Close one side of the sheet cover on the end of a robot's box beam, which is 99 mm high. Take the beam's end at its underside as the datum. The cover's outside starts 40 mm behind the end and 1.5 mm below the underside, runs forward to 30 mm in front, rises straight to 57 mm in front at a height of 102 mm, and returns to 6 mm behind the end. Its outer corner radii are 13.5 mm below and 21.5 mm above. The part is welded against the cover's edge, stands 1.5 mm off the beam's side, and must hide the ends of both legs. With two on each robot, 400 are needed a year.

Only the rear edge is free here; the front must follow the cover's outside, so that the weld can be ground flush. I cut it flat by laser from 1.5 mm DC01, a thickness that suits a TIG seam on thin sheet.

The rear edge laps the beam by 10 mm at the top and 44 mm at the foot. That is 4 mm past the cover's short upper leg and 4 mm past its long lower one, so neither leg's end shows from the side. From the top the edge runs straight down for 30 mm; a single arc leads on from there to the foot, passing 13 mm behind the beam's end at about half height.

The blank has no holes or bends. It is the same from both faces, so one part serves left and right.

The part in build123d (millimetres):

```python
"""Free cap cheek."""

import math
from collections import namedtuple
from functools import cache
from build123d import *

SKIN = 1.5
BEAM_W = 200
BEAM_H = 100
BEAM_Z, BEAM_SKIM = 339, 1  # the tube is straightened to 0.5, and its underside is faced
BEAM_SOLE = BEAM_Z + BEAM_SKIM
BEAM_TOP = BEAM_Z + BEAM_H
Cap = namedtuple("Cap", "height width nose lean r_top r_foot top_leg foot_leg seam")
CAP_PLAY = 1.5
FREE_CAP = Cap(BEAM_TOP - BEAM_SOLE + CAP_PLAY, BEAM_W + 2 * CAP_PLAY, 57, 27, 20, 12, 6, 40, (10, 13, 44))  # seam: how far the cheek laps the beam at top, middle and foot


def outline(points):
    """A face through the points; a third number rounds that corner."""
    spots, corners, edges = [Vector(p[0], p[1]) for p in points], [], []
    for k, (p, v) in enumerate(zip(points, spots)):
        if len(p) > 2 and p[2]:
            r, a, b = p[2], (spots[k - 1] - v).normalized(), (spots[(k + 1) % len(spots)] - v).normalized()
            half = math.radians(a.get_angle(b)) / 2
            corners.append((v + a * (r / math.tan(half)), v + (a + b).normalized() * (r / math.sin(half) - r), v + b * (r / math.tan(half))))
        else:
            corners.append((v, None, v))
    for (start, middle, end), following in zip(corners, corners[1:] + corners[:1]):
        if middle is not None:
            edges.append(Edge.make_three_point_arc(start, middle, end))
        if (following[0] - end).length > 1e-6:
            edges.append(Edge.make_line(end, following[0]))
    return Face(Wire(edges))


def cap_nose(cap, grow=0):
    return [(cap.nose, cap.height + SKIN, cap.r_top + grow), (cap.nose - cap.lean, -SKIN, cap.r_foot + grow)]


def cap_cheek(cap):
    top, middle, foot = cap.seam
    with BuildPart() as part:
        with BuildSketch():
            add(outline([(-top, cap.height + SKIN), *cap_nose(cap, SKIN), (-top, -SKIN)]))
            if foot:
                with BuildLine():
                    Polyline((-top, cap.height + SKIN), (1 - top, cap.height / 2), (1 - top, -SKIN), (-foot, -SKIN))
                    ThreePointArc((-foot, -SKIN), (-middle, cap.height * 0.55), (-top, cap.height + SKIN))
                make_face()
        extrude(amount=SKIN)
    return part.part


@cache
def make_free_cap_cheek():
    return cap_cheek(FREE_CAP)


result = make_free_cap_cheek()
```
